A toy robot's front half plugs into this part, which the motor turns and a child forces by hand. Depths run back from its front face, along its axis.

- It turns in a fixed plastic collar, whose two halves close round it: bore 28.3 mm from 6 mm deep, with a groove 31.6 mm across from 10.2 to 11.9 mm.
- A link's two jaws snap into the face: 12 mm apart, 8.8 wide inside, 15.3 outside, 4.9 long, with 4 mm barbs that hook at 2.8 mm. They pull off at 11 N.
- A springy ring drives it, 8.2 to 11.8 mm deep and 23.2 mm across. Its two opposite V teeth reach 12.6 mm from the axis, with flanks at 40 degrees to the tangent, and must click over at 0.2 N m.
- It turns a 2 mm sensor shaft, flatted to 1.5, which ends 4 mm deep and must slide.
- It stops 90 degrees each way on fixed ribs that start 12.1 mm deep, 11.6 to 14 mm from the axis, their faces 4 mm off centre. A hand applies 0.3 N m.
- 20,000 a year.

Five jobs meet in one turning piece, so it is a single moulding. Acetal slides in the collar without a separate bearing. The body is 28 mm across, 0.15 mm clear all round. Its 31 mm flange overlaps the bore by 1.35 mm, so a link that is pulled off can't bring the hub with it.

The face carries a block 11.9 mm wide between two pockets 6.6 mm deep, with windows for the barbs. Posts 8.9 mm apart guide the jaws and take their bending.

The back is a cup with twelve V grooves, so the drive clicks every 30 degrees. The grooves' flanks lie 0.15 mm further in than those of the teeth, which keeps the ring sprung and free of rattle. A flatted socket in the middle lets the sensor's shaft slide.

The stop is a peg 8 mm wide, so its sides meet the ribs at exactly 90 degrees. It is 1.1 thick and 2.8 long. At 0.3 N m it takes 22 N, about 5 MPa in bending.

The part in CadQuery (millimetres):

```python
"""Hub. The driven mount: its face lies on z = 0, and its skirt is the clutch's toothed cup. It carries the stop peg and turns the potentiometer, so that a slip of the clutch loses no movement and no zero."""

import math
import cadquery as cq

DRAFT = 0.7  # ribs, bores and pockets
SHUT_OFF = 3  # the lean of edges along which the halves of a mould shut on each other
GATE_ROOM = 0.5  # more room at a gate that runs close past another piece, so that its vestige can't rub
PLAY = 0.2  # between mouldings that slide together or turn
TOOTH_NOSE, PRELOAD = 0.3, 0.15  # the teeth of the clutch's ring, and how far their grooves keep them sprung
BLOCK = 6  # half the gap between the jaws
SNUG = 0.05  # on each side of a jaw
FLANK = BLOCK - SNUG  # half the block that the other jaws grip
TENON, POST = 4.4, 7.4  # each jaw's inner part, of that half width, runs between two posts of the other block, so that jaws and not barbs bear bending both ways
BARB_W = 4
CATCH = 2.8  # from the meeting plane to the edge that a barb hooks under
WINDOW_W = BARB_W + 0.6
END_WALL = 1.2
END_ROOM = 2 * (FLANK - END_WALL)
POCKET_DEPTH, POCKET_HALF = 6.6, 9.2  # a mount's pockets, which take the jaws
POCKET_WALL, MOUNT_TOP = 1.3, 1.8
HUB_R = 14
HUB_L = 11.8
HUB_FLANGE_R, HUB_FLANGE = 15.5, 1.5
HUB_BORE_R = 12.2
MOUNT_REACH = 12
PEG_W = 8
PEG_T = 1.1
PEG_L = 2.8
CLUTCH_H = 3.6
CLUTCH_TEETH = 12
CLUTCH_TIP = HUB_BORE_R + 0.4
CLUTCH_FLANK = 40
POT_SHAFT = 2
POT_FLAT = 1.5
POT_FLAT_L = 6


def slope(length, degrees=DRAFT):
    return length * math.tan(math.radians(degrees))


def flared(width, length, top, depth, degrees=DRAFT):
    """A block that runs down from its section at that top, and widens by that angle on every side."""
    spread = 2 * slope(depth, degrees)
    return (
        cq.Workplane("XY", origin=(0, 0, top))
        .rect(width, length)
        .workplane(offset=-depth)
        .rect(width + spread, length + spread)
        .loft()
    )


def lead_in(radius, mouth, flare, depth):
    """The chamfer of a bore whose mouth lies at that height and opens downward."""
    return cq.Solid.makeCone(radius + flare, radius - flare / 2, 1.5 * depth, cq.Vector(0, 0, mouth))


def v_tooth(reach, flank, depth, nose, z, grow=0.0):
    """The outline of a V tooth on +x. Its flanks lie where those of a tooth with its tip at that reach do, whatever its own nose."""
    lean = math.radians(flank)
    apex = reach + TOOTH_NOSE * (1 / math.cos(lean) - 1)
    foot = apex - depth - grow
    apex += grow / math.cos(lean)
    nose += grow
    half = (apex - foot) / math.tan(lean)
    centre = apex - nose / math.cos(lean)
    x, y = centre + nose * math.cos(lean), nose * math.sin(lean)
    return (
        cq.Workplane("XY", origin=(0, 0, z))
        .moveTo(foot, -half)
        .lineTo(x, -y)
        .threePointArc((centre + nose, 0), (x, y))
        .lineTo(foot, half)
        .close()
        .val()
    )


def tooth_groove(reach, flank, top, depth):
    section = (reach - PRELOAD, flank, 1, TOOTH_NOSE - 0.1)
    return cq.Workplane(
        obj=cq.Solid.makeLoft([v_tooth(*section, top), v_tooth(*section, top - depth, slope(depth))])
    )


def barb_windows(floor, depth):
    """The windows that the barbs click into, in the flanks on x of a block with its top on z = 0; they are open down to that floor."""
    width = 2 * (FLANK + 0.05 + slope(CATCH))
    spread = 2 * slope(floor - CATCH, SHUT_OFF)
    return flared(width, WINDOW_W, -CATCH, floor - CATCH, SHUT_OFF).union(
        flared(width + spread, WINDOW_W + spread, -floor, depth - floor)
    )


def mortises(depth):
    """The ways between a block's posts, on x and below z = 0, in which the jaws run."""
    width = POST + 0.6 - FLANK
    way = flared(width, 2 * (TENON + SNUG), 0, depth, -DRAFT)
    middle = FLANK + width / 2
    return way.translate((middle, 0, 0)).union(way.translate((-middle, 0, 0)))


def mount_plan(reach, z, grow=0.0):
    """A mount's outline: the block between two half ellipses, with the jaws on x."""
    rx, ry = reach - BLOCK + grow, POCKET_HALF + grow
    return (
        cq.Workplane("XY", origin=(0, 0, z))
        .moveTo(-BLOCK, -ry)
        .lineTo(BLOCK, -ry)
        .ellipseArc(rx, ry, -90, 90)
        .lineTo(-BLOCK, ry)
        .ellipseArc(rx, ry, 90, 270)
        .close()
        .val()
    )


def mount_windows():
    """The windows in the flanks of a mount's block, which run on through the floor of its pockets."""
    return barb_windows(POCKET_DEPTH, POCKET_DEPTH + POCKET_WALL + 1)


def end_on_mount(reach, height, hollow):
    """For a mount that is moulded along its own axis, with its block's top on z = 0: its housing, what is open outside, and what is hollow inside."""
    floor = POCKET_DEPTH + POCKET_WALL
    housing = cq.Workplane(
        obj=cq.Solid.makeLoft(
            [mount_plan(reach, -floor, POCKET_WALL - 0.2), mount_plan(reach, height, POCKET_WALL + 0.1)]
        )
    )
    outside = (
        cq.Workplane(obj=cq.Solid.makeLoft([mount_plan(reach, -POCKET_DEPTH, -0.2), mount_plan(reach, 4, 0.1)]))
        .cut(flared(2 * POST, 3 * POCKET_HALF, 0, floor))
        .union(mortises(POCKET_DEPTH))
    )
    inside = flared(END_ROOM, hollow, -MOUNT_TOP, floor).union(mount_windows())
    return housing, outside, inside


def hub_hollows():
    """What is open on the hub's face, and what is hollow behind it, with the clutch's teeth and a funnel that squeezes its ring."""
    housing, outside, inside = end_on_mount(MOUNT_REACH - 0.6, -1, 2 * POCKET_HALF + 4)
    depth = HUB_L - 1.8
    room = cq.Workplane(
        obj=cq.Solid.makeCone(HUB_BORE_R, HUB_BORE_R - slope(depth), depth, cq.Vector(0, 0, -HUB_L))
    )
    groove = tooth_groove(CLUTCH_TIP, CLUTCH_FLANK, CLUTCH_H + PLAY - HUB_L, CLUTCH_H + PLAY)
    for i in range(CLUTCH_TEETH):
        room = room.union(groove.rotate((0, 0, 0), (0, 0, 1), i * 360 / CLUTCH_TEETH))
    room = room.union(cq.Workplane(obj=lead_in(HUB_BORE_R, -HUB_L, 0.6, 1)))
    return outside, room.cut(housing.cut(inside))


def pot_bore(bottom, depth, play=0.0):
    """The bore for the potentiometer's shaft, with its flat on +x."""
    flat = (
        cq.Workplane("XY")
        .box(POT_SHAFT, 2 * POT_SHAFT, depth, centered=(False, True, False))
        .translate((POT_FLAT - POT_SHAFT / 2 + play, 0, bottom))
    )
    return cq.Workplane("XY", origin=(0, 0, bottom)).circle(POT_SHAFT / 2 + play).extrude(depth).cut(flat)


outside, room = hub_hollows()
back = -POCKET_DEPTH - POCKET_WALL
neck = -HUB_L + HUB_FLANGE
hub = (
    cq.Workplane("XZ")
    .polyline(
        [
            (0, 0),
            (HUB_R - 0.15, 0),
            (HUB_R, neck),
            (HUB_FLANGE_R - 0.3, neck),
            (HUB_FLANGE_R, neck - 0.3),
            (HUB_FLANGE_R, -HUB_L),
            (0, -HUB_L),
        ]
    )
    .close()
    .revolve(360, (0, 0, 0), (0, 1, 0))
    .faces(">Z")
    .edges()
    .fillet(1)
    .cut(outside)
    .cut(room)
)

# a flat on the flange for the gate
hub = hub.cut(
    cq.Workplane("XY")
    .box(2 * GATE_ROOM, HUB_R, HUB_FLANGE, centered=(False, True, False))
    .translate((HUB_FLANGE_R - GATE_ROOM, 0, -HUB_L))
)

# peg
peg = (
    cq.Workplane("XY", origin=(0, 0, -HUB_L))
    .circle(HUB_R)
    .circle(HUB_R - PEG_T)
    .extrude(-PEG_L)
    .intersect(
        cq.Workplane("XY")
        .box(HUB_FLANGE_R, PEG_W, PEG_L, centered=(False, True, False))
        .translate((-HUB_FLANGE_R, 0, -HUB_L - PEG_L))
    )
)
hub = hub.union(peg)

# socket for the potentiometer's shaft, which slides in it
hub = (
    hub.union(cq.Workplane(obj=cq.Solid.makeCone(2.4, 2.5, -back - 1, cq.Vector(0, 0, back))))
    .cut(pot_bore(back, POT_FLAT_L - 1, 0.015))
    .cut(cq.Workplane(obj=lead_in(POT_SHAFT / 2 - 0.3, back, 0.8, 0.8)))
)

result = hub
```
